- Passes the torque of a thruster's shaft to its propeller: 4.5 N m, both ways.
- Datum: the end toward the motor. Distances run aft.
- Shaft: 9.96 mm at the datum, then a 20 degree cone down to 7.97 mm. Two flats, 6 mm apart, lie between 2.5 and 8.5 mm.
- Propeller: its hub, 18 mm across, has its front face at 12 mm. A slot 4 mm wide and 3 mm deep runs right across that face.
- A nut behind the propeller presses hub and dog forward with about 4.4 kN.
- A fixed cone ends 1.5 mm ahead of the datum.
- It must come off the shaft again.
- Sea water. 500 a year.

The nut's force is there anyway, so I let it do the driving. The bore starts with the shaft's own 20 degree cone. Friction also resists the dog as it is pressed on, so with a friction of 0.1, 4.4 kN holds 4,400 x 0.1 x 4.5 mm/(sin 20 + 0.1 cos 20) = 4.5 N m. That is just the 4.5 N m needed, with nothing to spare. The angle is steep enough to let go when the nut comes off. The reserve comes from two M5 set screws on the shaft's flats, so they must not be left out. Should the cone slip, their flat tips, 3.5 mm across, take the whole 4.5 N m with 4,500/3.5 = 1.3 kN on each screw, which an M5 thread bears. At 6 mm long they end flush with the 18 mm outside.

Two dogs stand on the 12 mm body. They are 3.9 mm wide, for 0.1 mm of play, and 2.8 mm high, so that the hub's face seats before they touch the slot's floor. Each carries about 350 N on 14 mm2, or 25 MPa, which an aluminium hub bears.

It is 316, like the shaft, turned and reamed from bar. The dogs are then milled and the set screws' holes tapped.

CAD program (CadQuery, mm):

```python
"""Drive dog."""

import math
import cadquery as cq

EDGE = 0.3  # edge break
SEAL_BORE = 10
PROP_TURN = 153
HUB_D = 18
DOG_L, DOG_W, DOG_H, DOG_PLAY, DOG_TURN = 12, 4, 2.8, 0.1, -52
DOG_TAPER = math.tan(math.radians(20))  # the nut draws the dog onto the shaft's cone, which slopes 20 degrees to the axis
SET_SCREW_D = 5
SET_SCREW_Z = 5.5
SET_SCREW_TURN = 175
TRACK_PLAY = 0.04
PROP_SEAT_D = 8

TRACK_D = SEAL_BORE - TRACK_PLAY
DOG_TO_SCREWS = SET_SCREW_TURN - PROP_TURN + DOG_TURN  # from the set screws round to the dogs

dog = (
    cq.Workplane("XZ")
    .polyline([
        (TRACK_D / 2, 0),
        (HUB_D / 2 - EDGE, 0),
        (HUB_D / 2, EDGE),
        (HUB_D / 2, DOG_L + DOG_H),
        (PROP_SEAT_D / 2, DOG_L + DOG_H),
        (PROP_SEAT_D / 2, (TRACK_D - PROP_SEAT_D) / 2 / DOG_TAPER),
    ])
    .close()
    .revolve(360, (0, 0, 0), (0, 1, 0))
)

dogs_gap = (
    cq.Workplane("XY", origin=(0, 0, DOG_L))
    .rect(3 * HUB_D, 3 * HUB_D)
    .rect(2 * HUB_D, DOG_W - DOG_PLAY)
    .extrude(DOG_H)
)

set_screws = (
    cq.Workplane("YZ", origin=(0, 0, SET_SCREW_Z))
    .circle(SET_SCREW_D / 2)
    .extrude(HUB_D, both=True)
    .rotate((0, 0, 0), (0, 0, 1), -DOG_TO_SCREWS)
)

result = dog.cut(dogs_gap).cut(set_screws)
```
